Oil has to pass through the end plate of a small rubber bellows, and the bellows' end wall has to seal on that plate. One part should do both jobs. 320 a year.

Zero is the plate's inner face.
- The plate is 1.4 mm thick, with a 5.1 mm hole.
- The bellows' end wall lies on the inner face: 0.8 mm of rubber, with a 5.8 mm hole that stretches over a larger part. Behind it 0.9 mm is free before the first fold narrows to 8.2 mm.
- Outside, a rubber sleeve leaves a round opening of 8.1 mm.
- A hose fitting with an M3 × 0.5 stem, 3.5 mm long under a 0.4 mm washer, screws in from outside.

Oil at up to 8 bar, pulsing with every grip. The rubber must not be crushed, however hard the joint is tightened.

I use a hollow stud with a flange inside the bellows and a thin nut outside. It is all round, so it is turned, in 7075, tumbled so that no burr cuts the rubber, and anodised with the threads masked.

The flange is 8 mm across and 0.6 mm thick, and the end wall is buttoned over it. It covers 1.1 mm of rubber all round. Under it a neck of 5.8 mm, 0.6 mm long, comes to rest on the plate. The 0.8 mm wall is squeezed by a quarter and no further, whatever the nut's torque. The oil pushes the flange and the wall against the plate, so pressure tightens the seal.

The shank has an M5 × 0.5 thread and ends 2.6 mm from the inner face. That leaves 1.2 mm for a nut of 7 mm across flats, whose corners just pass the sleeve's opening. The M3 thread runs right through, and the fitting engages 3.1 mm of it, about one diameter.

CAD program (build123d, mm):

```python
"""Port stud. Its flange lies inside the bellows; a nut draws it up until its neck meets the end plate, and so clamps the end wall. The oil presses that wall tighter.
The plate's inner face, the brief's zero, lies at z = 8 here, and +z points out of the bellows."""

from build123d import *

PIN_Z = 7.8
LEG_T = 3.2
BELLOWS_L = 16
PLATE_IN, PLATE_OUT = BELLOWS_L / 2, PIN_Z + LEG_T / 2
STUD_D = 5
STUD_FLANGE_D = 8
STUD_FLANGE_T = 0.6
STUD_NECK_D = 5.8
STUD_NECK_L = 0.6
NUT_T = 1.2
PORT_D = 3
STUD_TOP = PLATE_OUT + NUT_T


def shape(plane, points, radius=0, grow=0):
    """A sketch through points; radius rounds every corner, or those that a dict names."""
    with BuildSketch(plane) as sketch:
        area = sum(a[0] * b[1] - a[1] * b[0] for a, b in zip(points, points[1:] + points[:1]))
        Polygon(*(points if area > 0 else points[::-1]), align=None)
        for corner, r in (radius if isinstance(radius, dict) else dict.fromkeys(points, radius)).items():
            if r:
                fillet(sketch.vertices().sort_by_distance(corner)[0], r)
        if grow:
            offset(amount=grow)
    return sketch.sketch


def stud_profile():
    r, neck, flange, seat = STUD_D / 2, STUD_NECK_D / 2, STUD_FLANGE_D / 2, PLATE_IN - STUD_NECK_L
    return [(PORT_D / 2, STUD_TOP), (r - 0.2, STUD_TOP), (r, STUD_TOP - 0.2), (r, PLATE_IN), (neck, PLATE_IN), (neck, seat),
            (flange - 0.15, seat), (flange, seat - 0.15), (flange, seat - STUD_FLANGE_T), (PORT_D / 2, seat - STUD_FLANGE_T)]


profile = stud_profile()

with BuildPart() as piece:
    revolve(shape(Plane.XZ, profile), Axis.Z)

result = piece.part
```
